The left side of a toy robot's head wants a see-through coloured ear that a child presses on by hand and can take off again, 20,000 a year. It is held by the ends of two horizontal bars, one 30 mm above the other, which finish in the same vertical plane and have holes 7.8 mm across and 8.4 mm deep with a step of 8.7 by 0.6 mm at the mouth; the rest of the head stays at least 7 mm inside that plane, and there is 75 mm of free height above the upper bar. Fingers may press the ear's tip with 5 N, inwards or outwards, and a peg holds with about 40 N.

See-through and able to take knocks points to polycarbonate, and a curved sheet with its own pegs comes out of one mould. The sheet is 1.6 mm thick, with panels raised 0.4 mm, and measures about 56 by 79 mm.

Two hollow bosses on its inner face end in pegs 7.85 mm across and 4.8 mm long, 30 mm apart. Two pegs also keep the ear from turning.

The tip stands 36.5 mm above the upper peg. Pressed inwards with 5 N, it pulls the lower peg with 5 × 36.5 / 30 = 6.1 N; pressed outwards, it pulls the upper peg with 5 × 66.5 / 30 = 11.1 N. The tip also stands 19.4 mm in front of the pegs, so it tilts the bosses on their rims, 4.5 mm from the pegs' middles: pressed outwards, it pulls the two pegs with 5 × 23.9 / 4.5 = 27 N together. Even if one peg took it all, that is under the 40 N that holds it. At the upper peg the sheet is about 49 mm wide, so its section modulus is 21 mm³ and 183 N mm gives 8.7 MPa; the narrow tip sees about 9 MPa.

Radii of 0.6 mm where the bosses meet the sheet spare the polycarbonate a sharp notch. Two plain hollow stubs on the inner face carry nothing.

The tip points up from the toy's head, and as a bare corner of 55° it could hurt a child's eye. It is therefore rounded to a radius of 3 mm, like the outline's other corners, which takes 3.5 mm off its height, and the edges of the sheet's outer face are rounded to 0.5 mm. The panels end about 1.5 mm short of these edges, so that the rounding runs round the ear unbroken.

The part in CadQuery (millimetres):

```python
"""Left ear. x points to the back of the head, y up and z outward. The bars end at z = 35, with their holes at x = 20, y = 130 and 160."""

import math
import cadquery as cq

PITCH = 10  # hole pitch, and the section of every rod
HALF = PITCH / 2
DRAFT = 1
HOLE_D = 7.8  # straight land of every hole
HOLE_LAND = 5.6
FLARE = HALF - HOLE_LAND / 2  # from the face to the land
GRIP = 0.08  # only sizes the plain stubs
PEG_GRIP = 0.05  # a peg is this much larger than its hole
PIN_D = HOLE_D + GRIP
PIN_BORE = 5.6
PIN_ENTRY = 4.8  # length of a peg
LEAD_IN = 0.4


def lean(height):
    """How far a drafted wall leans over that height."""
    return height * math.tan(math.radians(DRAFT))


SHELL_WALL, PANEL_STEP = 1.6, 0.4  # the panels stand so far proud of the sheet, and end short of its rounded edges
SHELL_CORNER, SHELL_EDGE = 3, 0.5  # radii at the corners of the outline, and along the edges of the outer face
SHELL_DRAFT = 0.003  # of half the outline's size, for each mm of height
EAR_LINE = [(-24, 35.4), (-5, 36.2), (10, 38.5), (22, 39.5), (38, 38)]
EAR_OUTLINE = [(-21, 124), (0, 120), (24, 118), (35, 118), (35, 168), (24, 172), (14, 180), (7, 189), (0, 200), (-10, 176), (-17, 150)]
EAR_PANELS = [[(-2, 122), (15, 120.5), (15, 177), (10, 182), (4.5, 167), (-1, 144)], [(17, 135), (21, 138), (30.5, 168), (23, 170.5), (17, 175.5)]]
EAR_BARS = (130, 160)
EAR_STUBS = [(-2, 183), (-13, 134)]
EAR_BLEND = 0.6  # radius where its bosses and their bores meet the sheet
HEAD_BAR_Y, HEAD_BAR_END = 20, 35


def under_line(line, lift=0):
    """All that lies below a shell's inner face, or below a face that much further out."""
    ways = [cq.Vector(b[0] - a[0], b[1] - a[1]).normalized() for a, b in zip([line[0], *line], [*line[1:], line[-1]])]
    points = [(x - lift * way.y, z + lift * way.x) for (x, z), way in zip(line, ways)]
    (x0, z0), (x1, z1) = points[0], points[-1]
    return (
        cq.Workplane("XZ", origin=(0, 300, 0))
        .spline(points)
        .lineTo(x1 + 50, z1)
        .lineTo(x1 + 50, -150)
        .lineTo(x0 - 50, -150)
        .lineTo(x0 - 50, z0)
        .close()
        .extrude(600)
    )


def sheet(line, outline, panels):
    low, high = min(z for _, z in line) - 1, max(z for _, z in line) + 4
    middle = [sum(point[k] for point in outline) / len(outline) for k in (0, 1)]
    raised, top, bottom = (under_line(line, lift) for lift in (SHELL_WALL + PANEL_STEP, SHELL_WALL, 0))

    between_panels = cq.Workplane().box(110, 110, high - low + 2).translate((*middle, (low + high) / 2)).cut(top)
    for panel in panels:
        between_panels = between_panels.cut(cq.Workplane().polyline(panel).close().extrude(100))

    sections = []
    for z in (low, high):
        size = 1 - SHELL_DRAFT * (z - (low + high) / 2) / 2
        points = [(middle[0] + (x - middle[0]) * size, middle[1] + (y - middle[1]) * size) for x, y in outline]
        section = cq.Sketch().polygon([*points, points[0]]).vertices().fillet(SHELL_CORNER * size)
        sections.append(section.moved(cq.Location(cq.Vector(0, 0, z))))
    plate = cq.Workplane().placeSketch(*sections).loft(ruled=True)
    return plate.intersect(raised).cut(between_panels).cut(bottom)


def stem(top, seat, pegged=False):
    """A hollow boss that hangs from a shell down to z = seat, with or without a peg on its end."""
    root = (9.4 if pegged else PIN_D + 0.3) / 2
    end = seat - PIN_ENTRY * pegged
    r = (HOLE_D + PEG_GRIP) / 2
    peg = [(r + lean(FLARE), seat), (r, seat - FLARE), (r, end + LEAD_IN), (r - LEAD_IN / 2, end)] if pegged else []
    bore = [(PIN_BORE / 2, end), (PIN_BORE / 2 - lean(top - end), top)]
    return (
        cq.Workplane("XZ")
        .polyline([(root, top), (root - lean(top - seat), seat), *peg, *bore])
        .close()
        .revolve(360, (0, 0, 0), (0, 1, 0))
    )


def shell(line, outline, panels, fittings):
    """The sheet with its raised panels, and what hangs from its inside."""
    cover, reach = sheet(line, outline, panels), under_line(line, SHELL_WALL / 2)
    for fitting in fittings:
        cover = cover.union(fitting.intersect(reach))
    return cover


mount, stub = stem(44, HEAD_BAR_END, True), stem(44, 30)
ear = shell(
    EAR_LINE,
    EAR_OUTLINE,
    EAR_PANELS,
    [mount.translate((HEAD_BAR_Y, y, 0)) for y in EAR_BARS] + [stub.translate((x, y, 0)) for x, y in EAR_STUBS],
)

# the inner face is the largest of the curved faces that look inward, the others are the floors of the bores
*floors, inner_face = (
    ear.faces()
    .filter(lambda face: face.geomType() == "EXTRUSION" and face.normalAt().z < 0)
    .sort(lambda face: face.Area())
    .vals()
)
rims = [*inner_face.innerWires(), *(floor.outerWire() for floor in floors)]
ear = ear.newObject([edge for rim in rims for edge in rim.Edges()]).fillet(EAR_BLEND)

outer_face = (
    ear.faces()
    .filter(lambda face: len(face.innerWires()) > 0 and face.normalAt().z > 0)
    .sort(lambda face: face.Area())
    .vals()[-1]
)
ear = ear.newObject(outer_face.outerWire().Edges()).fillet(SHELL_EDGE)

result = ear
```
